Twelve electric leads and an air tube rise through the hollow drive of a robot's vertical axis. A guard must keep them off the drive's fast shaft. All depths are below the top face of the turntable that carries the guard.
- The turntable has a Ø34.2 hole and three M3 threads on Ø48. Twelve M5 screw heads of Ø8.5 stand round them on Ø72.
- The fast shaft and its pulley have a Ø36 bore, which ends 84.5 mm down, and turn at up to 4,800 rpm.
- The bundle is 19 mm thick. Plugs of up to Ø12 must pass beside leads already in place.
- The bundle twists by up to 165° each way and must not chafe.
- 300 a year are needed.

The leads slide and twist against this tube, so I take acetal, which is smooth and needs no grease. It is turned from bar and then bored.

The outside is Ø34 and leaves 1 mm all round inside the spinning shaft. A wall of 2 mm leaves a bore of 30 mm, room for the 19 mm bundle and for plugs on their way through. The tube reaches 95 mm down, 10.5 mm past the end of the pulley, so the leads meet no moving edge where they enter.

At the top, a flange of Ø60 and 3 mm takes the three M3 screws and stays 1.7 mm inside the ring of M5 heads. Both mouths are eased, by 1.5 mm above, where the bundle turns aside, and by 0.5 mm below.

The part in build123d (millimetres):

```python
"""J1 cable tube."""

import math
from collections import namedtuple
from build123d import *

LEAD_IN = 0.5
Thread = namedtuple("Thread", "pitch core clear head key")
METRIC = {3: Thread(0.5, 2.5, 3.4, 5.5, 2.5), 4: Thread(0.7, 3.3, 4.5, 7, 3), 5: Thread(0.8, 4.2, 5.5, 8.5, 4),
          6: Thread(1, 5, 6.6, 10, 5), 8: Thread(1.25, 6.8, 9, 13, 6), 10: Thread(1.5, 8.5, 11, 16, 8), 12: Thread(1, 11, 12.5, 18, 10)}
TUBE = {1: (34, 30, 95, 60, 48), 4: (17, 15, 76, 32, 25)}  # outside, bore, length, flange, bolt circle
TUBE_FLANGE = 3


def ring(diameter, count, centre=(0, 0), start=0):
    turns = [math.radians(start + 360 * k / count) for k in range(count)]
    return [(centre[0] + diameter / 2 * math.cos(t), centre[1] + diameter / 2 * math.sin(t)) for t in turns]


def arcs(outline):
    """Start, middle and end of the outline's arc on each of its discs."""
    pairs = zip(outline, outline[1:] + outline[:1])
    leave = [math.atan2(b[1] - a[1], b[0] - a[0]) - math.acos((a[2] - b[2]) / math.dist(a[:2], b[:2])) for a, b in pairs]
    found = []
    for k, (u, v, r) in enumerate(outline):
        turn = (leave[k] - leave[k - 1]) % math.copysign(math.tau, r)
        found.append([(u + r * math.cos(leave[k - 1] + f * turn), v + r * math.sin(leave[k - 1] + f * turn)) for f in (0, 0.5, 1)])
    return found


def wrap(outline):
    if len(outline) == 1:
        return Face(Wire.make_circle(outline[0][2], Plane(origin=outline[0][:2])))
    bows = arcs(outline)
    return Face(Wire([edge for k, bow in enumerate(bows) for edge in (Edge.make_line(bows[k - 1][2], bow[0]), Edge.make_three_point_arc(*bow))]))


def way(side):
    """The direction "+X", "-Y" and so on. On a side, u and v are the other two axes in their order, and levels count outward."""
    return Vector(*(int(side[0] + "1") * (side[1] == axis) for axis in "XYZ"))


def view(side, level):
    plane = {"X": Plane.YZ, "Y": Plane.XZ, "Z": Plane.XY}[side[1]]
    return Plane(way(side) * level, plane.x_dir, plane.z_dir)


def spot(side, level, u=0, v=0):
    return view(side, level).from_local_coords((u, v, 0))


def facing(side, level, u=0, v=0, inward=False):
    """A frame on that side, with its z outward or inward and its x along u."""
    return Plane(spot(side, level, u, v), view(side, 0).x_dir, way(side) * (-1 if inward else 1)).location


def prism(side, outline, start, end, taper=0, mode=Mode.ADD):
    return extrude(view(side, start) * wrap(outline), abs(end - start), dir=way(side) * math.copysign(1, end - start), taper=taper, mode=mode)


def turned(*points, at=Location(), mode=Mode.ADD):
    """A body of revolution about z from (radius, z) corners."""
    section = Face(Wire.make_polygon([(r, 0, z) for r, z in points]))
    return revolve(at * section, Axis.Z.located(at), mode=mode)


Holes = namedtuple("Holes", "name side level spots d depth kind", defaults=("drill",))


def drill_size(holes):
    return {"drill": holes.d, "ream": round(holes.d - 0.2, 1)}.get(holes.kind) or METRIC[holes.d].core


def drilled_depth(holes):
    """How deep the full diameter of the drill goes under a blind thread or a reamed hole."""
    return holes.depth + (3 * METRIC[holes.d].pitch if holes.kind == "tap" else 1)


def machine(*features):
    """Takes cuts and holes out of the piece that is being built."""
    for f in features:
        if isinstance(f, Holes):
            shape = [(0, 0.5), (f.d / 2, 0.5), (f.d / 2, -f.depth), (0, -f.depth)]
            if f.kind in ("tap", "ream"):
                core = drill_size(f) / 2
                shape[3:] = [(core, -f.depth), (core, -drilled_depth(f)), (0, -drilled_depth(f) - 0.6 * core)]
            add([turned(*shape, at=facing(f.side, f.level, *at), mode=Mode.PRIVATE) for at in f.spots], mode=Mode.SUBTRACT)
        elif f.kind in ("fit", "line"):
            u, v, r = f.outline[0]
            turned((0, 0), (r + LEAD_IN, 0), (r, -LEAD_IN), (r, f.floor - f.top), (0, f.floor - f.top), at=facing(f.side, f.top, u, v), mode=Mode.SUBTRACT)
        else:
            prism(f.side, f.outline, f.floor, f.top, mode=Mode.SUBTRACT)


def clearance(name, side, level, spots, screw, depth):
    return Holes(name, side, level, spots, METRIC[screw].clear, depth)


def tube_spots(j):
    return ring(TUBE[j][4], 3)


def tube_holes(j):
    return [clearance("flange screws", "+Z", TUBE_FLANGE, tube_spots(j), 3, TUBE_FLANGE)]


def tube_profile(j):
    outside, bore, length, flange, _ = TUBE[j]
    return [(bore / 2, LEAD_IN - length), (bore / 2 + LEAD_IN, -length), (outside / 2 - 0.3, -length), (outside / 2, 0.3 - length), (outside / 2, 0), (flange / 2, 0), (flange / 2, TUBE_FLANGE),
            (bore / 2 + 1.5, TUBE_FLANGE), (bore / 2, TUBE_FLANGE - 1.5)]


j = 1

with BuildPart() as tube:
    turned(*tube_profile(j))
    machine(*tube_holes(j))

result = tube.part
```
